Upper half of a quadcopter's folding rear arm. One piece serves left and right; it folds to opposite sides.

Datum: hinge axis x = 0, motor outward, z = 0 the joint with the lower half.

- Hinge post: leans 11.5° inboard, 8.15 mm tapering to 4.6 over 8 mm. The lug's face crosses it squarely, 3.9 mm from datum measured along the post.
- Stop wall: 6.23 mm off the centreline, x = 5.2 to 7.4.
- Motor: x = 62, face z = 2.6, base 15 mm, three M1.6 threads on a 10 mm circle. Its 19 mm bell starts at z = 5.6.
- Its 11 x 5.6 x 1.8 mm plug passes into the arm; three 0.9 mm leads leave behind the post.
- Sprung pin, x = 6.5: body 3.6, flange 4.2, flange top z = 3.3.
- Lower half: keys 4 x 1.1 x 2.2 high at x = 17, 29, 41, y = ±4; screw positions x = 13.2 and 47; leg screws x = 62, y = ±7.8. All are 1.4 mm thread-forming screws. It meets the bosses at x = 13.2 and 62 at z = -1.8; at x = 47 its own boss rises to z = 3.2.
- Loads: 0.8 N thrust, 13 mN m, 4.2 N landing.
- 200,000 a year.

One piece for both sides means the arm must be symmetric about its centreline. The hinge leans within that plane, so this is possible. I mould it in ABS as a channel 12.4 mm wide and 5 mm high with 1.6 mm walls.

The root is round. Its top is cut square to the leaning post, 0.2 mm under the lug, and its bore follows the post's taper with 0.2 mm of play. A window behind the post lets the leads out.

A sleeve guides the sprung pin: 4.4 mm for the flange up to a shoulder at z = 3.4, then 3.8 mm for the body.

The motor's pod is 20.8 mm across. Its rim ends at z = 5, 0.6 mm under the turning bell. The floor is 1.2 mm thick, with three screw holes and an 11.4 x 4.2 mm slot that passes the plug endwise.

Pairs of ribs straddle the lower half's keys, so the two channels twist as one tube. Bosses take the root screw and the two leg screws; the screw at x = 47 is sunk from above.

The model, in FreeCAD:

```python
"""Rear arm."""

import math
import FreeCAD as App
import Part
from FreeCAD import Vector

SIDES = (1, -1)
WALL = 1.2
ARM_WALL = 1.6
DRAFT = 1
PLAY = 0.2
ARM_L = 62
SKEW = 11.5  # a rear hinge leans inboard, so that its arm dips under the front one as it folds
ARM_W, ARM_UP, ARM_DOWN, ARM_EDGE = 12.4, 5, 4.4, 0.8
POD_D = 20.8
PAD_L, PAD_W, PAD_H = 20, 9.4, 0.8  # raised pad beside the motor, measured from the shaft
MOTOR_Z = 2.6  # floor of the pod
ARM_SEAM_X = 13
BELL_D = 19
SMALL_PILOT = 1.1
SMALL_CLEAR = 1.6
SMALL_BOSS = 3.4
SMALL_WELL = 3
JAW_FACE, KNUCKLE_H, REBATE_X = (-2.8, -4.1), 8, 9.1  # along the post: the face of the jaw that carries the arm, off the seam (a front hinge's, a rear one's), and the lug's face over it; then how far out the block reaches that cuts the root's top; its slope leaves the top at x = 6 already
POST_D = 4.6
POST_TAPER = SKEW + DRAFT
POST_SPIGOT = 1
SHUT_OFF_LEAN = 4  # of a notch's sides, where the mould's halves meet
DETENT_X = 6.5
DETENT_D = 3.6
DETENT_TRAVEL = (-0.1, 0.85)
DETENT_FLANGE_D = 4.2
DETENT_FLANGE_Z = (2.5, 3.3)
SLEEVE_D = 6.5
PAD_SCREW_X, PAD_SCREW_Z, ROOT_SCREW_X, ROOT_SCREW_Z = ARM_L - 15, 4.4, 13.2, -3
ARM_KEYS, ARM_KEY = (17, 29, 41), (4, 1.1, 2.2)  # the cover's keys stand between ribs of the arm, so that both twist as one tube
ROOT_WINDOW_X, ROOT_WINDOW_Z = (4.4, -2.8), (2.8, 6.2)  # the root is open behind this and between these heights on the post, so that the leads go free of the folded arm
POD_BORE, MOTOR_PCD, MOTOR_SCREW_D = 18.2, 10, 1.6
POD_SLOT_X, POD_SLOT = -2.9, (11.4, 4.2)  # in the pod's floor; the motor's plug passes
LEG_SCREW_Y = 7.8
LEG_BOSS_D = 3
LEG_BOSS_Z = -1.8
GROOVE_W = 0.5
GROOVE_DEEP = 0.25


def lean(height, draft=DRAFT):
    return abs(height) * math.tan(math.radians(draft))


def outline(corners, inset=0, z=0):
    """A closed wire through convex, counter-clockwise corners (x, y) or (x, y, radius), drawn in by inset."""
    points = [Vector(c[0], c[1], z) for c in corners]
    ends = []
    for k, corner in enumerate(corners):
        a = (points[k] - points[k - 1]).normalize()
        b = (points[(k + 1) % len(points)] - points[k]).normalize()
        na, nb = Vector(-a.y, a.x, 0), Vector(-b.y, b.x, 0)
        tip = points[k] + (na + nb) * (inset / (1 + na.dot(nb)))
        radius = max(corner[2] - inset, 0.3) if len(corner) > 2 and corner[2] else 0
        half = a.getAngle(b) / 2
        reach = radius * math.tan(half)
        middle = tip + (na + nb).normalize() * (radius / math.cos(half) - radius)
        ends.append((tip - a * reach, middle, tip + b * reach))
    edges = []
    for (start, middle, end), following in zip(ends, ends[1:] + ends[:1]):
        if (end - start).Length > 1e-6:
            edges.append(Part.Arc(start, middle, end).toShape())
        edges.append(Part.LineSegment(end, following[0]).toShape())
    return Part.Wire(edges)


def oblong(x0, x1, y0, y1, radius=0):
    return [(x0, y0, radius), (x1, y0, radius), (x1, y1, radius), (x0, y1, radius)]


def centred(width, length, radius=0, x=0, y=0):
    return oblong(x - width / 2, x + width / 2, y - length / 2, y + length / 2, radius)


def stack(corners, levels):
    """A ruled loft of one outline through levels (height, inset)."""
    return Part.makeLoft([outline(corners, inset, z) for z, inset in levels], True, True)


def drafted(corners, z0, z1, inset=0, draft=DRAFT):
    """An outline that has its size at z0 and narrows by the draft toward z1."""
    return stack(corners, [(z0, inset), (z1, inset + lean(z1 - z0, draft))])


def turned(profile, x=0, y=0):
    """A solid of revolution from (diameter, z), closed along its axis."""
    points = [Vector(0, 0, profile[0][1]), *(Vector(d / 2, 0, z) for d, z in profile), Vector(0, 0, profile[-1][1])]
    face = Part.Face(Part.makePolygon(points + points[:1]))
    return face.revolve(Vector(0, 0, 0), Vector(0, 0, 1), 360).translated(Vector(x, y, 0))


def peg(d, z0, z1, x=0, y=0, draft=DRAFT):
    """A boss or core pin of diameter d at z0 that narrows toward z1."""
    return turned([(d, z0), (d - 2 * lean(z1 - z0, draft), z1)], x, y)


def brick(x0, x1, y0, y1, z0, z1):
    return Part.makeBox(x1 - x0, y1 - y0, z1 - z0, Vector(x0, y0, z0))


def pivot(rear):
    """The post's own frame in an arm's coordinates: z = 0 is the jaw's face."""
    turn = App.Rotation(Vector(0, 1, 0), -SKEW * rear)
    return App.Placement(turn.multVec(Vector(0, 0, JAW_FACE[rear])), turn)


def slab(rear, z0, z1, end=30):
    """What lies between two heights on the post, up to end along the arm."""
    return brick(-30, end, -30, 30, z0, z1).transformed(pivot(rear).toMatrix())


def post_top(rear):
    return pivot(rear).multVec(Vector(0, 0, KNUCKLE_H + POST_SPIGOT))


def post(rear, play=0):
    cone = turned([(POST_D + play + 2 * (KNUCKLE_H - z) * lean(1, POST_TAPER), z) for z in (-0.8, KNUCKLE_H + 2 * POST_SPIGOT)])
    return cone.transformed(pivot(rear).toMatrix()).common(brick(-10, 10, -10, 10, -10, post_top(rear).z))


def arm_half(height, wall=0, skew=0):
    """Round root, beam and pod from the seam up or down to height; the root's back leans by skew."""
    way = math.copysign(1, height)
    knee, half = height - way * ARM_EDGE, ARM_W / 2
    if wall:
        levels = [(-way, wall - lean(1)), (height - way * wall, wall + lean(height))]
        pod = levels
    else:
        levels = [(0, 0), (knee, lean(knee)), (height, lean(knee) + ARM_EDGE)]
        pod = [(0, 0), (height, lean(height, 2))]

    def beam(back):
        return [(back, -half, half - 0.1), (ARM_L, -half), (ARM_L, half), (back, half, half - 0.1)]

    loft = Part.makeLoft([outline(beam(lean(z, skew) - half), inset, z) for z, inset in levels], True, True)
    return loft.fuse(turned([(POD_D - 2 * i, z) for z, i in pod], ARM_L))


def motor_holes():
    return [(MOTOR_PCD / 2 * math.cos(a), MOTOR_PCD / 2 * math.sin(a)) for a in (0, math.tau / 3, -math.tau / 3)]


def root_window(rear):
    corners = oblong(-ARM_W, ROOT_WINDOW_X[rear], -ARM_W, ARM_W)
    window = drafted(corners, -ARM_DOWN, ARM_UP, -lean(ARM_DOWN, SHUT_OFF_LEAN), draft=SHUT_OFF_LEAN)
    return window.common(slab(rear, *ROOT_WINDOW_Z))


def flank_grooves(height):
    return [drafted(centred(GROOVE_W, 2, x=ARM_SEAM_X, y=s * (ARM_W / 2 + 1 - GROOVE_DEEP)), height, 0) for s in SIDES]


def detent_bore():
    ceiling = DETENT_FLANGE_Z[1] - DETENT_TRAVEL[0]
    return turned([(DETENT_FLANGE_D + PLAY, 0), (DETENT_FLANGE_D + PLAY, ceiling), (DETENT_D + PLAY, ceiling), (DETENT_D + PLAY, ARM_UP)], DETENT_X)


rear = True

floor, inner = MOTOR_Z - WALL, ARM_W / 2 - ARM_WALL
part = arm_half(ARM_UP)
pad = stack(oblong(ARM_L - PAD_L, ARM_L - POD_BORE / 2 + 1, -PAD_W / 2, PAD_W / 2, 2), [(ARM_UP - 0.5, -0.1), (ARM_UP + PAD_H, 0.3)])
part = part.fuse(pad.cut(peg(BELL_D + 1.2, ARM_UP, ARM_UP + 2, ARM_L, draft=-5)))
part = part.cut([arm_half(ARM_UP, ARM_WALL).cut(slab(rear, ROOT_WINDOW_Z[1], 20)), root_window(rear), *flank_grooves(ARM_UP)])

# the motor's seat, with its screws, and the slot for its plug and leads, which runs on under the shaft
part = part.fuse(peg(POD_D - 0.6, ARM_UP - 0.5, floor, ARM_L))
part = part.cut(peg(POD_BORE, ARM_UP + 2, MOTOR_Z, ARM_L))
holes = [Part.makeCylinder(MOTOR_SCREW_D / 2 + 0.1, MOTOR_Z, Vector(ARM_L + x, y, 0)) for x, y in motor_holes()]
slot = Part.Face(outline(centred(*POD_SLOT, 0.8, ARM_L + POD_SLOT_X))).extrude(Vector(0, 0, MOTOR_Z))
part = part.cut([*holes, slot])
for s in SIDES:  # bosses of the leg's screws
    part = part.fuse(peg(LEG_BOSS_D + 0.1, floor + 0.5, LEG_BOSS_Z, ARM_L, s * LEG_SCREW_Y))
    part = part.cut(peg(SMALL_PILOT, LEG_BOSS_Z, MOTOR_Z - 1, ARM_L, s * LEG_SCREW_Y, draft=0))

# the root turns under the lug and on the post, and guides the detent
part = part.fuse(peg(SLEEVE_D, ARM_UP - 1, DETENT_FLANGE_Z[0] - DETENT_TRAVEL[1] - PLAY, DETENT_X))
part = part.cut([slab(rear, KNUCKLE_H - PLAY, 20, REBATE_X), post(rear, PLAY), detent_bore()])

# the cover's keys and its two screws
for x in ARM_KEYS:
    for s in SIDES:
        for end in SIDES:
            part = part.fuse(drafted(centred(1.1, ARM_KEY[1] + 0.5, 0, x + end * (ARM_KEY[0] + 1.2) / 2, s * (inner - ARM_KEY[1] / 2 + 0.2)), ARM_UP - 1, 0, draft=0.6))
part = part.fuse(peg(SMALL_WELL + 1.8, ARM_UP - 0.5, PAD_SCREW_Z - WALL, PAD_SCREW_X))
part = part.cut(turned([(SMALL_CLEAR, 0), (SMALL_CLEAR, PAD_SCREW_Z), (SMALL_WELL, PAD_SCREW_Z), (SMALL_WELL + 0.3, ARM_UP + 1)], PAD_SCREW_X))
part = part.fuse(peg(SMALL_BOSS, ARM_UP - 0.5, ROOT_SCREW_Z + WALL, ROOT_SCREW_X, draft=0.6))
part = part.cut(peg(SMALL_PILOT, ROOT_SCREW_Z, ARM_UP - ARM_WALL, ROOT_SCREW_X, draft=0))

result = part.removeSplitter()
Part.show(result)
```
